- Underside panel of a toy figure's torso; carries switch and speaker. It slides in sideways before the right body half closes.
- Datum: x to the rear, y from the middle, z from the floor.
- Chest opening: 52.6 mm wide. The chest's outer face runs through (x, z) = (-95, 143), (-65, 107) and (-44, 95), with a 2 mm wall.
- Slots in the body's ribs at x = -16 and 17: z 97.1 to 98.9, ending at y = ±28.1.
- Slots through the body's walls from x = -46 to -31 let the floor's edges pass; at y = ±28 they are as high as those in the ribs.
- Behind the panel's front, a 3 mm pin stands in from each side of the body at (x, z) = (-81.2, 135.3), with its tip at y = ±26.3, where the chest opening cuts it off.
- Behind x = 21, it must also hide the gap between leg walls at y = ±18.5.
- Six wires, 1.4 mm apart, rise at y = -21.5, x -7 to 1.
- Slide switch at x = -38: holes 19 mm apart across, body 7 mm deep below its ears, knob 4 x 4 mm, throw 3 mm.
- Speaker: 28 mm, at (0, 0), facing down.
- Light handling; 100,000 a year.

The panel hangs in the body's slots, and the two pins, 0.4 mm behind its front, keep it from sliding back off the chest, so it needs no screws of its own. It is grey ABS, injection moulded, 1.6 mm thick, which leaves 0.1 mm above and below in the slots.

Its profile is one bent strip, 56 mm wide. The front follows the inside of the chest and laps 1.7 mm behind each edge of the opening. The level floor lies at z = 97.2, and the flap drops to z = 85. The flap narrows to 35.8 mm to pass between the leg walls.

A notch in the left edge, 12 mm long, lets the wires up. The right edge stays whole, since no wire rises there.

Two posts lift the switch's ears to z = 106, so its body just clears the floor and the knob reaches out through a 4.8 x 8 mm slot. A ring 2.8 mm high centres the speaker for gluing, over 19 sound holes of 2 mm.

The model, in OpenSCAD:

```openscad
// Belly.

$fn = 96;

WALL = 2.0;
THIN = 1.6;
RIB_DRAFT = 0.6;
SMALL_SCREW = 2.2;
PLAY = 0.15;
BELLY_LINE = [[-95, 143], [-65, 107], [-44, 95]];
INNER = 20.5;  // from the middle to the shells of the legs, whose walls stand nearer
FLOOR_Z = 97.2;
BELLY_HALF = 28;
LEAD_WAY = [-9, 3];  // the leads come up from the left leg through a notch in the belly
SWITCH_X = -38;
SWITCH_EARS = 9.5;
SWITCH_THROW = 3;
SPEAKER_X = 0;
SPEAKER_D = 28;
SWITCH_Z = FLOOR_Z + THIN + 7.2;
eps = 0.01;

function inward(a, b) = [a[1] - b[1], b[0] - a[0]] / norm(b - a);

// A counterclockwise polygon with every side moved inward, by one size for each side.
function inset(points, by) =
    let (n = len(points))
    [for (k = [0 : n - 1])
        let (
            j = (k + n - 1) % n,
            p = inward(points[j], points[k]),
            q = inward(points[k], points[(k + 1) % n])
        )
        points[k] + [by[j] * q[1] - by[k] * p[1], by[k] * p[0] - by[j] * q[0]] / cross(p, q)];

module brick(x0, x1, y0, y1, z0, z1) {
    translate([x0, y0, z0]) cube([x1 - x0, y1 - y0, z1 - z0]);
}

// A boss: d at its tip, drafted toward its root, which is sunk into the floor.
module post(at, d, tip, root) {
    r = d / 2 + (tip - root) * tan(RIB_DRAFT);
    translate(at) rotate_extrude()
        polygon([[0, root - eps], [r, root - eps], [r, root], [d / 2, tip], [0, tip]]);
}

// The cored hole for a tapping screw, with its lead-in.
module pilot(at, d, mouth, depth) {
    r = 0.4 * d;
    end = mouth - depth;
    translate(at) rotate_extrude()
        polygon([
            [0, end], [r - depth * tan(RIB_DRAFT), end], [r, mouth - 0.4],
            [r + 0.3, mouth], [r + 0.3, mouth + 1], [0, mouth + 1]
        ]);
}

// The belly's outer face, just inside the chest's wall, and its flap between the leg walls.
line = inset([each BELLY_LINE, [-44, 150]], [WALL + PLAY, WALL + PLAY, 0, 0]);
top = line[0];
knee = line[1];
slope = (BELLY_LINE[2][1] - BELLY_LINE[1][1]) / (BELLY_LINE[2][0] - BELLY_LINE[1][0]);
outer = [
    top + [0.5, -0.6],
    knee,
    [knee[0] + (FLOOR_Z - knee[1]) / slope, FLOOR_Z],
    [21, FLOOR_Z],
    [32, 85]
];
inner = inset([each outer, [outer[4][0], 160], [outer[0][0], 160]], [THIN, THIN, THIN, THIN, 0, 0, 0]);
floor_top = FLOOR_Z + THIN;

module shell() {
    difference() {
        rotate([90, 0, 0])
            linear_extrude(2 * BELLY_HALF, center = true)
                polygon([each outer, for (k = [4 : -1 : 0]) inner[k]]);
        for (side = [0, 1])
            mirror([0, side, 0]) brick(outer[3][0], 40, INNER - 2.6, 40, 70, 110);
        brick(LEAD_WAY[0], LEAD_WAY[1], -40, 1 - INNER, 90, 110);
    }
}

module speaker_ring() {
    r = SPEAKER_D / 2;
    translate([SPEAKER_X, 0]) rotate_extrude()
        polygon([
            [r + 0.1, floor_top - eps], [r + 1.3, floor_top - eps], [r + 1.3, floor_top],
            [r + 1.2, floor_top + 2.8], [r + 0.15, floor_top + 2.8], [r + 0.1, floor_top]
        ]);
}

module floor_openings() {
    translate([SWITCH_X, 0]) square([4.8, 5 + SWITCH_THROW], center = true);
    translate([SPEAKER_X, 0]) {  // sound holes
        circle(1);
        for (a = [0 : 60 : 300]) rotate(a) translate([4.5, 0]) circle(1);
        for (a = [0 : 30 : 330]) rotate(a) translate([9, 0]) circle(1);
    }
}

difference() {
    union() {
        shell();
        for (y = [-SWITCH_EARS, SWITCH_EARS])
            post([SWITCH_X, y], 2 * SMALL_SCREW, SWITCH_Z, floor_top);
        speaker_ring();
    }
    for (y = [-SWITCH_EARS, SWITCH_EARS])
        pilot([SWITCH_X, y], SMALL_SCREW, SWITCH_Z, 7.2);
    translate([0, 0, FLOOR_Z - eps])
        linear_extrude(THIN + 2 * eps) floor_openings();
}
```
